- Passes spring energy to the leg rods of a 36 g jumping robot; a cam winds it back through 96°.
- Datum: its axis, x forward, y up, z from the middle plane to the near side; leg open. In mm.
- 3 mm axles run in bushes from z = ±14.6 outward.
- Roller, 6 × 2.5, on a 2 mm pin at (5.3, −4.6); 72 N.
- The cam, 2.2 wide, sweeps a radius of 13.2 about (11.0, −6.1). Its gear's face lies at z = −4.4.
- Rod pins, 2 mm: at (−14.5, 0.5) for a 3 mm eye at z = 0; at (−37, −3.5) for eyes beyond z = ±9.5.
- Each side, an inner spring closes to a 6.78 bore, and a drum with a 6.8 bore sits beyond it and carries an outer spring. Both springs' legs press behind the axis, 8 and 11 out.
- Stop pads: top at y = −1, x = −10, z = ±(5.8 to 12.2).
- Peak torque 0.38 N m. 5 a year.

The cam reaches 13.2 mm and the crank's axis is 12.6 mm from the cam's, so nothing may cross the middle there. The crank becomes a fork: two 3.6 mm cheeks with a 3.4 mm slot, tied by a curved 3 mm bridge at 6.5 mm radius.

Each side has a 6.6 mm arbor for spring and drum. A 3 mm stub axle is bonded 10.8 mm deep inside it.

Beside the roller the far cheek is only 2 mm thick, which leaves 0.7 mm to the gear. Wings reach out to 12.6 mm; the spring legs push on their front and the stop pads meet them below.

The arm tapers from 10.6 to 5 mm wide and is cored from below to save mass.

PA12, printed from powder, makes this shape in one piece and yields before it cracks. It creeps under lasting load, so the crank shouldn't be left wound. Each pin hole is reamed in one pass.

CAD program (FreeCAD, mm):

```python
"""Crank."""

import math

import FreeCAD as App
import Part
from FreeCAD import Vector


def polar(length, angle):
    return Vector(length * math.cos(math.radians(angle)), length * math.sin(math.radians(angle)), 0)


def heading(way):
    return math.degrees(math.atan2(way.y, way.x))


B = Vector(0, 0, 0)
D = Vector(-14.5, 0.5, 0)
F = Vector(-37, -3.5, 0)
FREE = 2.03
LEAD_IN = 0.3  # of bores, pins and forks
EYE_W = 3
SIDE_PLAY, END_PLAY = 0.1, 0.2  # at a thrust face that sets a mesh, and at any other
FORK = EYE_W / 2 + END_PLAY  # inner face of a fork, on which the eye runs in grease
BOND = 0.1  # a socket is drilled this much wider than its rod
FLANGE_W = 0.6
DRILL_POINT = 118
LEVER, LEVER_ANGLE, LEVER_EYE_R, LEVER_CHEEK = 7, -41, 2.3, 3.7  # the far cheek is thin, to pass the cam gear
ROLLER_AT = polar(LEVER, LEVER_ANGLE)
ROLLER_W = 2.5
LAND_D = 3
ARM_DEPTH, CRANK_TIP_D, CRANK_TIP_W = 6.5, 4.6, 7
CHEEK, CRANK_HUB_R, SLOT_END, SLOT_R = 5.3, 4.3, -18.8, 1.6  # outer face, hub and root of the fork
BRIDGE_R, BRIDGE_W, BRIDGE_ANGLES = 6.5, 3, (197, 260)  # the cam sweeps over the crank's axis, so the cheeks are tied just outside its reach
BRIDGE_END = Vector(-9.8, 1.2, 0)  # and from there across the arm
ARM_ROWS = ((-19, 0, 2 * CHEEK, ARM_DEPTH, 0.8), (-24, 0, 7, ARM_DEPTH, 1.6),
            (-31, -0.3, 5.2, 6, 2), (-36.8, -3.4, 5, 4.2, 1.2))  # x, y, width, depth, corner
ARM_CORE_AT, ARM_CORE = Vector(-25.5, 1.6, 0), (10, 2.4)  # the middle of its floor, its length and width
ARBOR_D, ARBOR_END, ARBOR_ROOT_R = 6.6, 14.4, 0.6
WING_R, WING_END = 1.4, 12.6  # a wing on each cheek takes the springs' moving legs in front, and a stop pad below
WING_CORNERS = (Vector(-8, 0.4, 0), Vector(-10.6, 1.8, 0), Vector(-10.8, 0.4, 0))
WING_STEP, WING_STEP_CORNER = 8.8, Vector(-9.9, 0.4, 0)  # from there on its front stands back for the outer spring
REAR_ROOM = ARBOR_END + END_PLAY + FLANGE_W
RING_L = 2.4
VENT_D = 1.4
ROLLER_PIN_L = 8
STUB_D, STUB_L = 3, 14  # of carbon rod, chamfered, and bonded deep in the crank's arbors
STUB_AT = REAR_ROOM + RING_L - STUB_L
CLEAR = 0.6
THROUGH = 40  # a cut that passes the whole piece
SIDES = (1, -1)  # near and far


def lift(point, z):
    return point + Vector(0, 0, z)


def hull(*circles):
    """Circles (centre, radius) in order round a face, which fills the room between them."""
    tangents = []
    for (a, ra), (b, rb) in zip(circles, circles[1:] + circles[:1]):
        angle = heading(b - a) - math.degrees(math.acos((ra - rb) / (b - a).Length))
        tangents.append((a + polar(ra, angle), b + polar(rb, angle), angle))
    edges = []
    for i, (start, end, angle) in enumerate(tangents):
        centre, radius = circles[(i + 1) % len(circles)]
        following, _, next_angle = tangents[(i + 1) % len(tangents)]
        middle = centre + polar(radius, angle + (next_angle - angle) % 360 / 2)
        edges.append(Part.LineSegment(start, end).toShape())
        edges.append(Part.Arc(end, middle, following).toShape())
    return Part.Face(Part.Wire(edges))


def rounded_rectangle(length, width, corner):
    x, y = length / 2 - corner, width / 2 - corner
    return hull(*[(Vector(*at, 0), corner) for at in ((x, -y), (x, y), (-x, y), (-x, -y))])


def slab(face, depth):
    """A face in XY, extruded this far each way."""
    return face.translated(Vector(0, 0, -depth)).extrude(Vector(0, 0, 2 * depth))


def arm_section(x, y, width, depth, corner):
    face = rounded_rectangle(depth, width, corner)
    return face.rotated(Vector(0, 0, 0), Vector(1, 1, 1), 120).translated(Vector(x, y, 0))


def bore(at, diameter, z0, z1, mouths=(True, True)):
    """A hole along z, with a lead-in at each open end."""
    r, (z0, z1), mouths = diameter / 2, sorted((z0, z1)), mouths if z0 < z1 else mouths[::-1]
    low = [(r + LEAD_IN, z0), (r, z0 + LEAD_IN)] if mouths[0] else [(r, z0)]
    high = [(r, z1 - LEAD_IN), (r + LEAD_IN, z1)] if mouths[1] else [(r, z1)]
    points = [at + Vector(x, 0, z) for x, z in [(0, z0), *low, *high, (0, z1), (0, z0)]]
    return Part.Face(Part.makePolygon(points)).revolve(at, Vector(0, 0, 1), 360)


def blind(at, diameter, mouth, floor):
    """A reamed hole along z that ends in the drill's point."""
    point = Part.makeCone(diameter / 2, 0, drill_point(diameter), lift(at, floor), Vector(0, 0, floor - mouth))
    return bore(at, diameter, mouth, floor, (True, False)).fuse(point)


def drill_point(diameter):
    return diameter / 2 / math.tan(math.radians(DRILL_POINT / 2))


bridge_start, bridge_end = (polar(BRIDGE_R, angle) for angle in BRIDGE_ANGLES)

# the roller's lever
lever = hull((B, CRANK_HUB_R), (bridge_end, BRIDGE_W / 3), (ROLLER_AT, LEVER_EYE_R))
lever = lever.translated(Vector(0, 0, -LEVER_CHEEK)).extrude(Vector(0, 0, LEVER_CHEEK + CHEEK))
hub = slab(hull((B, CRANK_HUB_R), *[(polar(BRIDGE_R, angle), BRIDGE_W / 3) for angle in range(*BRIDGE_ANGLES, 25)],
                (bridge_end, BRIDGE_W / 3)), CHEEK)
arm = arm_section(0, 0, 2 * CHEEK, ARM_DEPTH, ARM_ROWS[0][4]).extrude(Vector(ARM_ROWS[0][0], 0, 0))
arm_end = Part.makeLoft([arm_section(*row).OuterWire for row in ARM_ROWS], True, True)
crank = lever.multiFuse([hub, arm, arm_end]).removeSplitter()

# the arm is cored from below
core_length, core_width = ARM_CORE
core_x = (core_length - core_width) / 2
core = hull((Vector(-core_x, 0, 0), core_width / 2), (Vector(core_x, 0, 0), core_width / 2))
core = core.rotated(Vector(0, 0, 0), Vector(1, 0, 0), 90).translated(ARM_CORE_AT)
crank = crank.cut(core.extrude(Vector(0, -ARM_DEPTH, 0)))

tip = Part.makeCylinder(CRANK_TIP_D / 2, CRANK_TIP_W, lift(F, -CRANK_TIP_W / 2))
arbor = Part.makeCylinder(ARBOR_D / 2, 2 * ARBOR_END, lift(B, -ARBOR_END))
crank = crank.multiFuse([tip, arbor]).removeSplitter()
roots = [e for e in crank.Edges
         if math.isclose(abs(e.CenterOfMass.z), CHEEK, abs_tol=1e-4)
         and isinstance(e.Curve, Part.Circle) and math.isclose(e.Curve.Radius, ARBOR_D / 2, abs_tol=1e-4)]
crank = crank.makeFillet(ARBOR_ROOT_R, roots)
rims = [e for e in crank.Edges if math.isclose(abs(e.CenterOfMass.z), ARBOR_END, abs_tol=1e-4)]
crank = crank.makeChamfer(LEAD_IN, rims)

wings = [slab(hull(*[(at, WING_R) for at in (front, *WING_CORNERS[1:])]), end)
         for front, end in ((WING_CORNERS[0], WING_STEP), (WING_STEP_CORNER, WING_END))]
crank = crank.multiFuse(wings).removeSplitter()

# the cam and the middle rod run between the cheeks
slot = slab(rounded_rectangle(THROUGH, 2 * FORK, SLOT_R), THROUGH)
slot = slot.rotated(Vector(0, 0, 0), Vector(1, 0, 0), 90).translated(Vector(SLOT_END + THROUGH / 2, 0, 0))
crank = crank.cut(slot)

first, last = BRIDGE_ANGLES
inner, outer = BRIDGE_R - BRIDGE_W / 2, BRIDGE_R + BRIDGE_W / 2
bridge = Part.Face(Part.Wire([
    Part.Arc(polar(outer, first), polar(outer, (first + last) / 2), polar(outer, last)).toShape(),
    Part.Arc(polar(outer, last), bridge_end + polar(BRIDGE_W / 2, last + 90), polar(inner, last)).toShape(),
    Part.Arc(polar(inner, last), polar(inner, (first + last) / 2), polar(inner, first)).toShape(),
    Part.Arc(polar(inner, first), bridge_start + polar(BRIDGE_W / 2, first - 90), polar(outer, first)).toShape(),
]))
link = hull((bridge_start, BRIDGE_W / 2 - SIDE_PLAY), (BRIDGE_END, BRIDGE_W / 2))
land = Part.makeCylinder(LAND_D / 2, 2 * FORK, lift(ROLLER_AT, -FORK))
crank = crank.multiFuse([slab(bridge, CHEEK), slab(link, CHEEK), land]).removeSplitter()

room, room_w = LAND_D + CLEAR, ROLLER_W + 2 * END_PLAY
crank = crank.cut(Part.makeBox(room, room, room_w, ROLLER_AT - Vector(room / 2, room / 2, room_w / 2)))
crank = crank.cut(blind(ROLLER_AT, FREE, -LEVER_CHEEK, ROLLER_PIN_L - LEVER_CHEEK))
crank = crank.cut(Part.makeCylinder(VENT_D / 2, 2 * THROUGH, lift(ROLLER_AT, -THROUGH)))
for at, face in ((D, CHEEK), (F, CRANK_TIP_W / 2)):
    crank = crank.cut(bore(at, FREE, -face, face))
for side in SIDES:
    crank = crank.cut(blind(B, STUB_D + BOND, side * ARBOR_END, side * STUB_AT))

result = crank
Part.show(result)
```
